- Takes the drive from a toy's cross shaft into the gears of one leg.
- Datum: the toy's middle, z outward along the shaft.
- Shaft: steel hexagon, 3 mm across flats, ending at z = 36.5. The pinion must also set the shaft's end play.
- Bearing: 7.2 mm hole in a wall from z = 26.5 to 28.5.
- Leg gear: 37 teeth, module 0.8, 20°, profile shifted in by 0.3 module, acetal, 19.6 mm away, z = 33.5 to 37.5. Screw posts on both sides leave a radius of 6.1 mm there.
- A gear pressed on the shaft from the far side needs a shoulder at z = 8.6.
- The leg's cover is at z = 38.
- Torque up to 0.14 N m with one wheel blocked; 35 rpm.
- Greased; same piece on both sides, 400,000 a year.

Four jobs lie along one shaft: teeth, journal, stop and spacer. One nylon moulding does them all, and nylon runs well against the acetal leg gear.

Centre distance and module fix 12 teeth. They reach a radius of 5.84 mm, about 0.3 mm inside the screw posts. At 0.14 N m the tooth force is 0.14 / 0.0048 = 29 N. With a form factor of 0.35 the root sees 29 / (4 × 0.8 × 0.35) = 26 MPa, which nylon carries.

The shaft bottoms in a blind hole at z = 36.5. The last 7 mm are hexagonal, 2.91 mm across flats, for a press of 0.09 mm. The rest is a loose 3.7 mm bore, so pressing stays easy.

A 7 mm journal runs in the wall, and a shoulder just outside it leaves 0.2 mm of end play on each side. Inward, a 6.4 mm hub runs on to z = 8.6 as the shoulder for the other gear.

The model, in build123d:

```python
"""Hip pinion. Z runs outward along the shaft, and z = 0 lies 39 mm out from the toy's middle."""

import math
from build123d import *

DRAFT = 0.6
LAND = 7
SIDE = Rot(90, 0, 0)  # stands a drawn outline upright: its Y becomes Z
LEG_Y = 39
LEG_MODULE = 0.8
SUN_TEETH = 12
LEG_GEAR_Z = (-5.5, -1.5)
TRUNNION_END = -10.5
SHIFT, BACKLASH = 0.3, 0.1  # in modules: pinions are shifted out and wheels in; backlash comes off each gear
JOURNAL = 7
HEX = 3
CROSS_SHAFT = 73
GEAR_HUB_D = 6.4
GEAR_HUB_Z = -8.6
CUT = Mode.SUBTRACT


def post(at, d, tip, root, draft=DRAFT):
    """A round boss or core pin along Z: d across at its tip, wider at its root."""
    wide = d / 2 + abs(root - tip) * math.tan(math.radians(draft))
    plane = Plane((*at, tip), x_dir=(0.6, 0.8, 0), z_dir=(0, 0, root - tip))
    return Solid.make_cone(d / 2, wide, abs(root - tip), plane) if draft else Solid.make_cylinder(d / 2, abs(root - tip), plane)


def contour(corners, grow=0.0, z=0.0):
    """A closed outline through corners (x, y) or (x, y, radius), anticlockwise, moved outward by grow."""
    spots, ends = [Vector(c[0], c[1], z) for c in corners], []
    for k, p in enumerate(spots):
        a, b = (p - spots[k - 1]).normalized(), (spots[(k + 1) % len(spots)] - p).normalized()
        turn = math.atan2(a.cross(b).Z, a.dot(b))
        out = Vector(a.Y + b.Y, -a.X - b.X).normalized()
        p = p + out * (grow / math.cos(turn / 2))
        r = max(corners[k][2] + math.copysign(1, turn) * grow, 0.2) if len(corners[k]) > 2 else 0
        reach = r * abs(math.tan(turn / 2))
        ends.append((p - a * reach, p - out * math.copysign(r / math.cos(turn / 2) - r, turn), p + b * reach) if r else (p,))
    edges = []
    for here, following in zip(ends, ends[1:] + ends[:1]):
        if len(here) > 1:
            edges.append(Edge.make_three_point_arc(*here))
        edges.append(Edge.make_line(here[-1], following[0]))
    return Wire(edges)


def slab(corners, tip, root, grow=0.0, draft=DRAFT):
    """A wall, rib or pocket along Z: the outline at its tip, wider at its root."""
    if not draft:
        return Solid.extrude(Face(contour(corners, grow, tip)), (0, 0, root - tip))
    return Solid.make_loft([contour(corners, grow, tip), contour(corners, grow + abs(root - tip) * math.tan(math.radians(draft)), root)], ruled=True)


def outlined(corners):
    """A face for a sketch, from its corners."""
    return Face(contour(corners))


def turned(points):
    """An outline of (radius, z) corners, revolved about Z."""
    return Solid.revolve(Face(contour(points).moved(SIDE)), 360, Axis.Z)


def polar(origin, length, angle):
    return origin[0] + length * math.cos(math.radians(angle)), origin[1] + length * math.sin(math.radians(angle))


def hexagon(across_flats):
    return [polar((0, 0), across_flats / math.sqrt(3), 60 * k) for k in range(6)]


def teeth(module, count, z0, z1):
    """Involute spur teeth of 20 degrees, with a tooth on +X."""
    pitch, angle = module * count / 2, math.radians(20)
    shift = SHIFT if count < 17 else -SHIFT
    base, root, tip = pitch * math.cos(angle), pitch + (shift - 1.25) * module, pitch + (shift + 1) * module

    def half(r):
        roll = math.acos(min(base / r, 1))
        return math.degrees((math.pi / 2 + 2 * shift * math.tan(angle) - BACKLASH) / count + math.tan(angle) - angle - math.tan(roll) + roll)

    radii, edges = [max(base, root), (2 * max(base, root) + tip) / 3, tip], []
    for k in range(count):
        def spot(r, way, tooth=k):
            return Vector(*polar((0, 0), r, 360 * tooth / count + way * half(r)), z0)
        if root < base:
            edges += [Edge.make_line(spot(root, way), spot(base, way)) for way in (-1, 1)]
        edges += [Edge.make_three_point_arc(*(spot(r, way) for r in radii)) for way in (-1, 1)]
        edges += [Edge.make_line(spot(tip, -1), spot(tip, 1)), Edge.make_line(spot(root, 1), spot(root, -1, k + 1))]
    return Solid.extrude(Face(Wire.combine(edges)[0]), (0, 0, z1 - z0))


def hex_hole(mouth, end, turn=0):
    """A press of 0.09 on the hexagonal shafts, with a lead-in at its mouth."""
    way = math.copysign(1, end - mouth)
    lead_in = turned([(0, mouth), (1.85, mouth), (1.25, mouth + way * 0.7), (0, mouth + way * 0.7)])
    return slab(hexagon(HEX - 0.09), mouth, end, draft=0).moved(Rot(0, 0, turn)).fuse(lead_in)


def spacer(root, tip, floor):
    """A long hub, which is the shoulder for the gear pressed on from the far side, and its hole: loose at first, then hexagonal down to its floor."""
    land = floor + math.copysign(LAND, tip - floor)
    return post((0, 0), GEAR_HUB_D, tip, root), hex_hole(land, floor).fuse(post((0, 0), 3.7, land, tip))


low, high = LEG_GEAR_Z
hub, hole = spacer(TRUNNION_END - 3, -GEAR_HUB_Z - LEG_Y, CROSS_SHAFT / 2 - LEG_Y)
with BuildPart() as part:
    add(teeth(LEG_MODULE, SUN_TEETH, low, high))
    with BuildSketch(Plane.XZ):
        add(outlined([(0, TRUNNION_END - 3), (JOURNAL / 2 - 0.1, TRUNNION_END - 3), (JOURNAL / 2, TRUNNION_END - 2.7),
                     (JOURNAL / 2, TRUNNION_END + 0.2), (4.1, TRUNNION_END + 0.2), (4.15, low), (0, low)]))
    revolve(axis=Axis.Z)
    add(hub)
    add(hole, mode=CUT)

result = part.part
```
